- Sliding vise jaw; carries top jaws. Datum: vise axis, table face z 0, jaw open; closes 3 mm inward.
- Guide: channel 46 wide, floor z 46; beds z 62; side grooves 88 wide up to z 70.5; mouth 78 wide.
- Driving hook: 27 wide, 13 thick, neck 13; inner face x 29.9 at z 57.9, leaning 10 degrees inward, 18.7 high; sinks 17, pulls 25.8 kN.
- Top jaws seat at z 82: serration 1.5 x 60 degrees, 8 mm key at x 53, M8 at y ±30, 10 mm pitch. 32 mm tongue plate at z 77, M6 at x 59.
- Fixed strip over x 0 to 12, underside z 78.5.
- 5 mm switches, both at the vise's front, z 66: x 17, off after 2.7 mm; x −21, after 0.3 mm. The second reads the opposite jaw, which is this part turned half round, so it meets the rear side at x 21. They release with steel 0.7 mm off axis.
- Grip 22.5 kN at z 107. Grease from (60.5, −39.5); coolant.
- 1,200 a year.

The hook presses on narrow strips and the grip tips the jaw, so this is case-hardened 16MnCr5, milled from bar and then ground on guide, T-slot and serration.

The keel runs with 0.04 mm of play and the ribs with 0.03 mm. The ribs' tops are flat from x 40 to 48 and fall away to both ends, so a tipped jaw bears along them and not on their tips.

The T-slot is 28 mm wide behind an 18 mm neck slot, with 15 mm of jaw in front of its clamping flanks. Its inner corners are 4 mm reamed holes, which lower the notch stress and let the wheel run out.

Each switch needs one edge: the front recess starts at x 19 and the rear one at x 20.6. Both are 8 mm long, wider than the switch's face. Grooves in the shoulders spread grease, and small holes lead it to the ribs' tops and the T-slot.

The part in FreeCAD (millimetres):

```python
"""Base jaw."""

import math
import FreeCAD as App
import Part
from FreeCAD import Vector

FLOOR_Z, BED_Z, ROOF_Z = 46, 62, 70.5
KEEL_W, RIB_W, MOUTH_W = 46, 88, 78
GUIDE_R = 1  # every inside corner of the guide, on body and jaws
GUIDE_CHAMFER = 0.8
ENTRY = 0.5  # lead-in at the T-slot's upper end, where the hook enters
PLAY = 0.04  # between ground faces that slide
GAP = 0.25  # between faces that only pass each other
RIB_FLAT, RIB_FALL, RIB_PLAY = (40, 48), 1 / 350, 0.03
RIB_TIP_X, RIB_TIP_FALL = 62, 1 / 250  # their outer ends fall more steeply, and spare the open ends of the body's lips
WEDGE_ANGLE = 10
JAW_STROKE = 3
TAN_WEDGE, COS_WEDGE = math.tan(math.radians(WEDGE_ANGLE)), math.cos(math.radians(WEDGE_ANGLE))
NOSE_X, FLANK_X, BACK_X = 17, 32, 45  # the open jaw's inner end and T-slot at the guide's floor
NECK_SLOT_W = 18
HOOK_SLOT_W = 28
ROOT_D, ROOT_UNDERCUT = 4, 0.1  # reamed holes in the T-slot's corners; the grinding wheel runs out into them
ROOT_OFF = (ROOT_D / 2 - ROOT_UNDERCUT) / COS_WEDGE
ROOT_HOLES = [(x, s * HOOK_SLOT_W / 2) for x in (FLANK_X + ROOT_OFF, BACK_X - ROOT_OFF) for s in (-1, 1)]
JAW_IN, JAW_OUT, JAW_TOP, STEP_Z, JAW_CHAMFER = 16.5, 84, 82, 78.2, 0.5
TOOTH_PITCH, TOOTH_DEPTH, TOOTH_ANGLE = 1.5, 1, 60  # ground after hardening, with the tips
TOOTH_HALF = TOOTH_DEPTH * math.tan(math.radians(TOOTH_ANGLE / 2))
CROSS_X, CROSS_W, CROSS_DEPTH, CROSS_SPOT_D = 53, 8, 3.2, 8.5  # cross slot and tongue groove have square corners
JAW_HOLE_X, JAW_HOLE_PITCH, JAW_HOLE_COUNT, JAW_HOLE_Y = 23, 10, 6, 30
JAW_HOLES = [(JAW_HOLE_X + k * JAW_HOLE_PITCH, s * JAW_HOLE_Y) for s in (-1, 1) for k in range(JAW_HOLE_COUNT)]
TEETH_X = [x for k in range(round((JAW_OUT - JAW_IN) / TOOTH_PITCH) + 1) if abs((x := JAW_IN + k * TOOTH_PITCH) - CROSS_X) > CROSS_W / 2 - TOOTH_HALF]
PLATE_W = 32
PLATE_Z = 77
PLATE_SCREW_X = 59
GREASE_D = 4
LUBE_X, LUBE_END_X, LUBE_Y, LUBE_W, LUBE_DEPTH = 18.5, 64.5, 40, 3, 1  # closed grooves along the jaws' beds
RIB_HOLE_D, RIB_HOLE_Y, RIB_HOLE_PITCH = 1.5, 41.2, 15  # from these up to the ribs' tops
RIB_HOLES = [(LUBE_X + k * RIB_HOLE_PITCH, s * RIB_HOLE_Y) for s in (-1, 1) for k in range(3)]
CROSSING_X, CROSSING_Z, CROSSING_W = 48.5, 59.5, 8  # across the beds and through the keel
OUTLET_D = 2.5
OUTLET_Y = 7
OUTLET_Z = 61
OUTLET_END_X = 52
SENSOR_XS = (-21, 17)
FLAG_MARGIN, FLAG_L, FLAG_Y, FLAG_R = 0.3, 8, 42.5, 1.5
FLAG_LEAD = 0.7  # a switch is on while steel is this near its axis, so each recess reaches that far past its switching point
FLAG_OFF = FLAG_L / 2 - FLAG_LEAD  # from a switching point to the middle of its recess
FLAGS = [(-SENSOR_XS[0] + FLAG_MARGIN + FLAG_OFF, 1), (SENSOR_XS[1] + JAW_STROKE - FLAG_MARGIN + FLAG_OFF, -1)]  # middle, side
JAW_TAP = (8, 1.25, 14, 16.5)
PLATE_TAP = (6, 1, 11.5, 13.5)
POINT = 140  # drills' point angle


def turned(*outline):
    """A solid of revolution about Z, from (radius, z) corners."""
    points = [Vector(r, 0, z) for r, z in outline]
    face = Part.Face(Part.makePolygon(points + points[:1]))
    return face.revolve(Vector(0, 0, 0), Vector(0, 0, 1), 360)


def point(d):
    return d / 2 / math.tan(math.radians(POINT / 2))


def tap_drill(d, pitch):
    return round((d - pitch) * 20) / 20


def tapped(d, pitch, thread, depth):
    """A blind tapped hole down from z = 0."""
    core = tap_drill(d, pitch)
    return turned((0, 0), (d / 2, 0), (d / 2, -thread), (core / 2, -thread), (core / 2, -depth), (0, -depth - point(core)))


def both_sides(*corners):
    """A symmetric outline from its right half."""
    return [*corners, *((-u, v) for u, v in reversed(corners))]


def on_wedge(x, z):
    """Where a face of the open jaw that starts at x on the guide's floor lies at height z."""
    return x - (z - FLOOR_Z) * TAN_WEDGE


KEEL_Y, RIB_Y, WING_Y = (KEEL_W - PLAY) / 2, RIB_W / 2 - GAP, MOUTH_W / 2 - GAP
KEEL_Z, RIB_Z = FLOOR_Z + GAP, ROOF_Z - RIB_PLAY
CROSSING_YS = (KEEL_Y - LUBE_DEPTH + CROSSING_W / 2, LUBE_Y + (LUBE_W - CROSSING_W) / 2)


def rib_top(x):
    """The height of the ribs' tops along the jaw."""
    return RIB_Z - RIB_FALL * max(RIB_FLAT[0] - x, 0, min(x, RIB_TIP_X) - RIB_FLAT[1]) - RIB_TIP_FALL * max(x - RIB_TIP_X, 0)


def section(x):
    """The jaw's outline across the guide at x, with its chamfers and fillets."""
    outline = both_sides((KEEL_Y, KEEL_Z), (KEEL_Y, BED_Z), (RIB_Y, BED_Z), (RIB_Y, rib_top(x)), (WING_Y, rib_top(x)), (WING_Y, JAW_TOP),
                         (PLATE_W / 2, JAW_TOP), (PLATE_W / 2, PLATE_Z))
    points = [Vector(x, y, z) for y, z in outline]
    corners = []  # start, edge and end of each
    for i, p in enumerate(points):
        back = (points[i - 1] - p).normalize()
        ahead = (points[(i + 1) % len(points)] - p).normalize()
        if abs(p.y) > WING_Y + 1 or p.z < KEEL_Z + 1:
            start, end = p + back * GUIDE_CHAMFER, p + ahead * GUIDE_CHAMFER
            corners.append((start, Part.LineSegment(start, end).toShape(), end))
        elif BED_Z - 1 < p.z < RIB_Z + 1:
            start, end = p + back * GUIDE_R, p + ahead * GUIDE_R
            middle = p + (back + ahead) * (GUIDE_R * (1 - math.sqrt(0.5)))
            corners.append((start, Part.Arc(start, middle, end).toShape(), end))
        else:
            corners.append((p, None, p))
    edges = []
    for (_, edge, end), (following, _, _) in zip(corners, corners[1:] + corners[:1]):
        if edge:
            edges.append(edge)
        edges.append(Part.LineSegment(end, following).toShape())
    return Part.Wire(edges)


def prism(width, *outline):
    """A prism along Y, centred on the vise's axis, from (x, z) corners."""
    points = [Vector(x, -width / 2, z) for x, z in outline]
    return Part.Face(Part.makePolygon(points + points[:1])).extrude(Vector(0, width, 0))


def groove(start, end, width):
    """A round-ended groove in a bed, between the centres of its ends."""
    start, end = (Vector(x, y, BED_Z + LUBE_DEPTH) for x, y in (start, end))
    along = (end - start).normalize() * (width / 2)
    side = Vector(-along.y, along.x, 0)
    wire = Part.Wire([
        Part.LineSegment(start - side, end - side).toShape(),
        Part.Arc(end - side, end + along, end + side).toShape(),
        Part.LineSegment(end + side, start + side).toShape(),
        Part.Arc(start + side, start - along, start - side).toShape(),
    ])
    return Part.Face(wire).extrude(Vector(0, 0, -LUBE_W))


def make_base_jaw():
    """The right jaw, about the vise's axis and base."""
    jaw = Part.makeLoft([section(x) for x in (0, *RIB_FLAT, RIB_TIP_X, JAW_OUT)], True, True).removeSplitter()

    # Slanted inner end, the step under the strip, and the T-slot for the wedge's hook
    jaw = jaw.cut(prism(RIB_W, (0, FLOOR_Z), (NOSE_X, FLOOR_Z), (on_wedge(NOSE_X, STEP_Z), STEP_Z), (JAW_IN, STEP_Z), (JAW_IN, JAW_TOP), (0, JAW_TOP)))
    jaw = jaw.cut(prism(NECK_SLOT_W, (0, FLOOR_Z), (FLANK_X + 1, FLOOR_Z), (FLANK_X + 1, PLATE_Z), (0, PLATE_Z)))
    flank, back = (on_wedge(x, PLATE_Z - ENTRY) for x in (FLANK_X, BACK_X))
    jaw = jaw.cut(prism(HOOK_SLOT_W, (FLANK_X, FLOOR_Z), (BACK_X, FLOOR_Z), (back, PLATE_Z - ENTRY), (back + ENTRY, PLATE_Z),
                        (flank - ENTRY, PLATE_Z), (flank, PLATE_Z - ENTRY)))
    for x, y in ROOT_HOLES:
        hole = Part.makeCylinder(ROOT_D / 2, 2 * (JAW_TOP - FLOOR_Z), Vector(0, 0, FLOOR_Z - JAW_TOP))
        hole.Placement = App.Placement(Vector(x, y, FLOOR_Z), App.Rotation(Vector(0, 1, 0), -WEDGE_ANGLE)) * hole.Placement
        jaw = jaw.cut(hole)

    # Top jaw interface: cross slot, threads and serration
    jaw = jaw.cut(Part.makeBox(CROSS_W, MOUTH_W, CROSS_DEPTH, Vector(CROSS_X - CROSS_W / 2, -MOUTH_W / 2, JAW_TOP - CROSS_DEPTH)))
    spot_depth = CROSS_DEPTH + JAW_CHAMFER
    for s in (-1, 1):
        jaw = jaw.cut(Part.makeCylinder(CROSS_SPOT_D / 2, spot_depth, Vector(CROSS_X, s * JAW_HOLE_Y, JAW_TOP - spot_depth)))
    jaw = jaw.cut([tapped(*JAW_TAP).translated(Vector(x, y, JAW_TOP)) for x, y in JAW_HOLES])
    jaw = jaw.cut(tapped(*PLATE_TAP).translated(Vector(PLATE_SCREW_X, 0, PLATE_Z)))
    jaw = jaw.cut([prism(MOUTH_W, (x, JAW_TOP - TOOTH_DEPTH), (x + TOOTH_HALF, JAW_TOP), (x - TOOTH_HALF, JAW_TOP)) for x in TEETH_X])

    # Recesses that the switches read
    for x, side in FLAGS:
        recess = Part.makeBox(FLAG_L, 4 * FLAG_R, ROOF_Z - BED_Z, Vector(x - FLAG_L / 2, side * (FLAG_Y + 2 * FLAG_R) - 2 * FLAG_R, BED_Z))
        jaw = jaw.cut(recess.makeFillet(FLAG_R, [e for e in recess.Edges if e.BoundBox.ZLength > 1]))

    # Grease: grooves in the beds, holes up through the ribs, and the way through the keel to the T-slot
    inside = Part.makeBox(JAW_OUT, 2 * LUBE_Y, JAW_TOP, Vector(0, -LUBE_Y, 0))  # the crossings end within the long grooves
    for side in (-1, 1):
        jaw = jaw.cut(groove((LUBE_X, side * LUBE_Y), (LUBE_END_X, side * LUBE_Y), LUBE_W))
        jaw = jaw.cut(groove(*((CROSSING_X, side * y) for y in CROSSING_YS), CROSSING_W).common(inside))
    jaw = jaw.cut([Part.makeCylinder(RIB_HOLE_D / 2, ROOF_Z - BED_Z, Vector(x, y, BED_Z)) for x, y in RIB_HOLES])
    jaw = jaw.cut(Part.makeCylinder(GREASE_D / 2, KEEL_W, Vector(CROSSING_X, -KEEL_W / 2, CROSSING_Z), Vector(0, 1, 0)))
    jaw = jaw.cut([Part.makeCylinder(OUTLET_D / 2, OUTLET_END_X, Vector(0, y, OUTLET_Z), Vector(1, 0, 0)) for y in (-OUTLET_Y, OUTLET_Y)])
    return jaw.removeSplitter()


result = make_base_jaw()
Part.show(result)
```
